A desktop robot arm turns on this part, which joins its upright base motor to the housing. Heights are from the motor's front face, upward.

- Motor: 57 mm case; six M3 threads, 6 deep, on a 50 mm circle, the first toward +X.
- Ball bearing 35 x 44 x 5, at 0 to 5 mm.
- Needle thrust bearing 55 x 78, 5 mm high, topping out at 12.1 mm, with a 0.2 to 0.8 mm shim below. A 77.6 mm hub flange turns above it, with a 54.8 mm step under the flange from 10.7 to 12.1 mm.
- Housing: 90 mm square, corners R30, top at 7.5 mm, with an 84.4 mm opening 4.2 mm deep, which narrows at 45° below that. Four 7 mm sleeves on a 63 mm square end level with its top; M4 screws rise through them to 13.6 mm.
- Swing ±150°, then a positive stop against the hub's lug: toward −Y at mid-swing, 28° wide, radius 19.3 to 27.4 mm with R3.5 at its root, 6.9 to 10.7 mm high.
- Loads: 25 N m tipping, 27 N m on the stop.
- 300 a year.

Two bearings and the motor must share one axis while 25 N m tries to tip the hub, so I mill the seat from aluminium. The 57.03 mm collar that centres it on the motor and the 43.99 mm ball bearing bore are cut in one set-up from below.

From above comes a 78.2 mm recess with its floor at 6.6 mm, which leaves 0.5 mm for a middling shim. Six countersunk M3 holes in that floor reach the motor.

The square top, 6.5 mm thick, rests on the sleeves and is threaded M4 for the ties. An 84 mm disc below it drops into the housing's opening.

The stop is left standing on the recess floor, 24° wide. With the 28° lug it meets at 180 − 12 − 14 = 154°, just past the working swing. At 25 mm radius, 27 N m is 1.1 kN on 49 mm², or 22 MPa in shear.

CAD program (build123d, mm):

```python
"""Bearing seat. z = 0 on the front face of J1, the base motor.

HOUSING_TOP, SEAT_TOP, J1_FACE, YOKE_BOTTOM, THRUST_FLOOR and STOP_TOP are heights above the bench.
"""

import math
from build123d import *

M3_CLEAR = 3.4
M3_SINK = 6.7
M4 = 4
HOUSING_PRESS = 0.01
EDGE = 0.4  # lead-in and edge chamfer
PLAY = 0.2  # of the thrust bearing in its recess, on the diameter
LARGE_D = 57
LARGE_CLOCK = 0
FRONT_PCD = 50
BASE_SIDE, BASE_R, HOUSING_TOP = 90, 30, 76.5
TIE_PITCH = 63
SLEEVE_ROOM = 8
SEAT_TOP = 83
J1_FACE, SEAT_LIP_D, DISH_D, DISH = 69, 41, 84, 4
COLLAR_D, COLLAR, COLLAR_BORE = 62, 2.5, LARGE_D + 0.03  # centres the seat on the case of J1
BASE_BEARING = (35, 44, 5)  # 6707
THRUST_D = 78
THRUST_CAGE = 3
THRUST_WASHER = 1
THRUST_SHIM = 0.5  # picked from 0.2 to 0.8 in steps of 0.05 and lapped, so that the hub bears on the needles within 0.02
YOKE_BOTTOM = 84.7
HUB_FLANGE = 3.6
THRUST_FLOOR = YOKE_BOTTOM - HUB_FLANGE - THRUST_CAGE - 2 * THRUST_WASHER - THRUST_SHIM
HUB_GAP = 0.3
HUB_STEP = 1.4
STOP_RADII = (22.5, 27.2)
STOP_ANGLE = 12
STOP_TOP = YOKE_BOTTOM - HUB_FLANGE - HUB_STEP - HUB_GAP


def polar(diameter, count, start=0):
    """Points evenly spaced on a circle."""
    angles = [math.radians(start + 360 * k / count) for k in range(count)]
    return [(diameter / 2 * math.cos(a), diameter / 2 * math.sin(a)) for a in angles]


def rounded(corners):
    """A face from corners (x, y) or (x, y, radius)."""
    with BuildSketch() as face:
        Polygon(*[corner[:2] for corner in corners], align=None)
        for x, y, *radius in corners:
            if radius:
                fillet(face.vertices().sort_by_distance((x, y, 0))[0], radius[0])
    return face.sketch


def prism(face, start, end, plane=Plane.XY, mode=Mode.ADD):
    """Extrudes a face between two heights above a plane."""
    extrude(plane.offset(start) * face, amount=end - start, dir=plane.z_dir, mode=mode)


def disc(diameter, start, end, at=((0, 0),), plane=Plane.XY, mode=Mode.ADD):
    with Locations(*[plane.offset((start + end) / 2) * Pos(*point) for point in at]):
        Cylinder(diameter / 2, abs(end - start), mode=mode)


def bore(diameter, start, end, at=((0, 0),), plane=Plane.XY):
    disc(diameter, start, end, at, plane, Mode.SUBTRACT)


def sunk(face, depth, at, head=M3_SINK, plane=Plane.XY, below=False):
    """Countersunk clearance holes, from above or from below the given height."""
    turn = Rot(180, 0, 0) if below else Rot(0, 0, 0)
    with Locations(*[plane.offset(face) * Pos(*point) * turn for point in at]):
        CounterSinkHole(M3_CLEAR / 2, head / 2, depth, counter_sink_angle=90)


def turned(profile):
    """Revolves (diameter, z) corners about Z."""
    revolve(Plane.XZ * rounded([(d / 2, z) for d, z in profile]), Axis.Z)


def sector(radius, half_angle, direction):
    """A slice of a circle about the origin."""
    with BuildSketch() as face:
        with BuildLine():
            rim = CenterArc((0, 0), radius, direction - half_angle, 2 * half_angle)
            Polyline(rim @ 1, (0, 0), rim @ 0)
        make_face()
    return face.sketch


LARGE_HOLES = polar(FRONT_PCD, 6, LARGE_CLOCK)
TIE_HOLES = [(x * TIE_PITCH / 2, y * TIE_PITCH / 2) for x, y in ((1, 1), (-1, 1), (-1, -1), (1, -1))]


def base_outline(inset=0):
    with BuildSketch() as outline:
        RectangleRounded(BASE_SIDE - 2 * inset, BASE_SIDE - 2 * inset, BASE_R - inset)
    return outline.sketch


flange, top, floor = HOUSING_TOP - J1_FACE, SEAT_TOP - J1_FACE, THRUST_FLOOR - J1_FACE
outside, width, dish = BASE_BEARING[1] - HOUSING_PRESS, BASE_BEARING[2], flange - DISH
with BuildPart() as seat:
    prism(base_outline(), flange, top)
    chamfer(seat.edges().group_by(Axis.Z)[-1], EDGE)
    turned([(COLLAR_BORE + 2 * EDGE, -COLLAR), (COLLAR_D - 2 * EDGE, -COLLAR), (COLLAR_D, EDGE - COLLAR), (COLLAR_D, dish), (DISH_D, dish), (DISH_D, flange),
            (SEAT_LIP_D, flange), (SEAT_LIP_D, width), (outside, width), (outside, EDGE), (outside + 2 * EDGE, 0), (COLLAR_BORE, 0), (COLLAR_BORE, EDGE - COLLAR)])
    bore(SLEEVE_ROOM, 0, flange, TIE_HOLES)
    bore(SEAT_LIP_D, 0, top)
    bore(THRUST_D + PLAY, floor, top)
    sunk(floor, floor, LARGE_HOLES)
    with BuildSketch(Plane.XY.offset(floor)):  # stop of J1
        add(sector(STOP_RADII[1], STOP_ANGLE, 90))
        Circle(STOP_RADII[0], mode=Mode.SUBTRACT)
    extrude(amount=STOP_TOP - THRUST_FLOOR)
    bore(M4, flange, top, TIE_HOLES)

result = seat.part
```
